A cylinder pushes this tool 10 mm along +x to fold a steel tab on a USB shell. The tab needs about 10 N; the cylinder gives 157 N, every 3 s, two shifts a day.

Datum: the cylinder's axis is z = 0, the track's middle x = 0.
- Guide: a groove 12 wide and 14 high, centred on the axis. It ends at x = -20, with 3.2 mm corner radii, and that end is the stop.
- Drive: an M4 stud, 6 long, meets the tool's rear face at x = -60 when drawn back.
- Over the groove, a cover leaves a slot 6 wide.
- In front, moving comb teeth lie below z = 15.8 from x = -30 onwards.
- Just before the shell is a gap 5.9 wide, from z = 16.1 to 20.3.

Pushed home, the working edge must stand at x = -5.9, between z = 16.1 and 18.1. Forty a year.

The tab lies 17 mm above the cylinder's axis, behind a moving comb, so the tool is a guided body with an arm that reaches over.

The body is 11.94 x 13.94 mm, 0.06 mm under its groove. If the edge jams, 157 N x 17.1 mm tilts it; over 26.5 mm of guided length that is about 100 N at each end.

A 5 mm web rises through the cover's slot and runs forward as the arm. Its underside at z = 16.1 clears the teeth by 0.3 mm. At the front only this web meets the groove's end. The full-width body stops 3.5 mm short, clear of the corner radii.

The tip narrows to 1.5 mm, to press on the tab alone. Over 1.5 x 2 mm, a full 157 N is 52 MPa.

O1 is milled soft on its side, which gives the whole profile in one setting, then hardened and ground for wear.

CAD program (build123d, mm):

```python
"""Stake slider."""

from collections import namedtuple
from build123d import *

PART_W = 13.1
PART_H = 13
PART_PLAY = 0.2
PLUG_WAY = 8.9
CORE_BASE = 2.5
CHANNEL = PART_W + PART_PLAY
CORNER_R = 1.6
FLOOR = 84
RIM, CORE_SEAT = FLOOR + PART_H, FLOOR + PLUG_WAY
CAP_FLOOR = CORE_SEAT + CORE_BASE
DOWEL_TRAVEL = 2  # for slotted dowel holes; this tool has none
BACKING_Z = CORE_SEAT + 0.2
GROOVE = 12
SLIDE_PLAY = 0.06
PRESS_STROKE = 10
PRESS_GROOVE_H = 14
PRESS_BODY = (-60, -30)
NOSE_W = 5
NOSE_EDGE = (1.5, 2)
DENT = 0.55
STAKE_POST = (-52, -44)
STAKE_Z = 77
STAKE_EDGE_Z = (BACKING_Z, CAP_FLOOR - 0.3)
THREAD_PITCH = {3: 0.5, 4: 0.7, 5: 0.8, 6: 1, 8: 1.25, 10: 1.5, 12: 1.75}
RIGHT = (1, 0, 0)
BACK = (0, 1, 0)
LOW = (Align.CENTER, Align.CENTER, Align.MIN)
CUT = Mode.SUBTRACT


def about(size, middle=0):
    return middle - size / 2, middle + size / 2


def facing(at, z_dir, x_dir=None):
    return Plane(origin=at, z_dir=z_dir) if x_dir is None else Plane(origin=at, x_dir=x_dir, z_dir=z_dir)


def aim(at, z_dir, x_dir=None):
    return facing(at, z_dir, x_dir).location


def block(x, y, z, mode=Mode.ADD):
    """A box between two x, two y and two z."""
    with Locations((min(x), min(y), min(z))):
        Box(abs(x[1] - x[0]), abs(y[1] - y[0]), abs(z[1] - z[0]), align=Align.MIN, mode=mode)


def rounds(d, points, way, length, mode=Mode.ADD):
    with Locations(*[aim(point, way) for point in points]):
        Cylinder(d / 2, length, align=LOW, mode=mode)


def outline(corners, plane=Plane.XY, radii=()):
    """A closed outline, with radii as (corner, radius)."""
    with BuildSketch(plane) as section:
        Polygon(*corners, align=None)
        for corner, radius in radii:
            fillet(section.vertices().sort_by_distance((*corners[corner], 0))[0], radius)
    return section.sketch


def profile_y(corners, y, radii=(), mode=Mode.ADD):
    """An outline in x and z, drawn out between two y."""
    extrude(outline(corners, Plane.XZ.offset(-y[0]), radii), y[1] - y[0], dir=BACK, mode=mode)


def slots(ends, width, way, length):
    """Slots with round ends, each between two points."""
    for a, b in ends:
        a, b = Vector(a), Vector(b)
        with BuildSketch(facing((a + b) / 2, way, b - a)) as section:
            SlotCenterToCenter((b - a).length, width)
        extrude(section.sketch, length, dir=way, mode=CUT)


Hole = namedtuple("Hole", "kind d at way depth blind head pitch")
LEFT_OUT = []


def bore(kind, d, points, way, depth, blind=False, head=None, pitch=0):
    """Holes from points along a way. A blind one ends in the drill's point; under a thread the drill goes 2.5 pitches further."""
    holes = [Hole(kind, d, Vector(point), Vector(way), depth, blind, head, pitch) for point in points]
    for which, listed in LEFT_OUT:
        if which(holes[0]):
            return listed.extend(holes)
    if kind == "slot":
        return slots(map(slot_ends, points), d, way, depth)
    rounds(d, points, way, depth, CUT)
    if head:
        with Locations(*[aim(point, way) for point in points]):
            if kind == "sink":
                Cone(head[0] / 2, 0, head[0] / 2, align=LOW, mode=CUT)
            else:
                Cylinder(head[0] / 2, head[1], align=LOW, mode=CUT)
    if blind:
        core, beyond = d - pitch, 2.5 * pitch
        rounds(core, points, way, depth + beyond, CUT)
        with Locations(*[aim(hole.at + hole.way * (depth + beyond), way) for hole in holes]):
            Cone(core / 2, 0, 0.3 * core, align=LOW, mode=CUT)


def tapped(m, points, way, depth, blind=True, pitch=None):
    bore("tap", m, points, way, depth, blind, pitch=pitch or THREAD_PITCH[m])


def slot_ends(point):
    return [Vector(point) + Vector(x, 0, 0) for x in about(DOWEL_TRAVEL)]


NOSE_TIP = CHANNEL / 2 - PART_W + DENT - PRESS_STROKE
stock = 0

half, wide = (PRESS_GROOVE_H - SLIDE_PLAY) / 2 + stock, GROOVE - SLIDE_PLAY + 2 * stock
(rear, front), (back, post), (low, edge), top, rib = PRESS_BODY, STAKE_POST, [z - STAKE_Z for z in STAKE_EDGE_Z], RIM - STAKE_Z, 9
web = [(rear, -half), (front, -half), (front, rib), (post, rib), (post, low), (NOSE_TIP, low), (NOSE_TIP, edge), (NOSE_TIP - 6, top), (back, top), (rear, rib)]
with BuildPart() as part:
    profile_y(web, about(NOSE_W), [(3, 2 * CORNER_R), (4, 2 * CORNER_R)])
    block((rear, front - 3.5), about(wide), (-half, half))
    for side in (-1, 1):
        block((NOSE_TIP - NOSE_EDGE[1], NOSE_TIP), (side * NOSE_EDGE[0] / 2, side * NOSE_W), (low, top), CUT)
    tapped(4, [(rear, 0, 0)], RIGHT, 8)

result = part.part
```
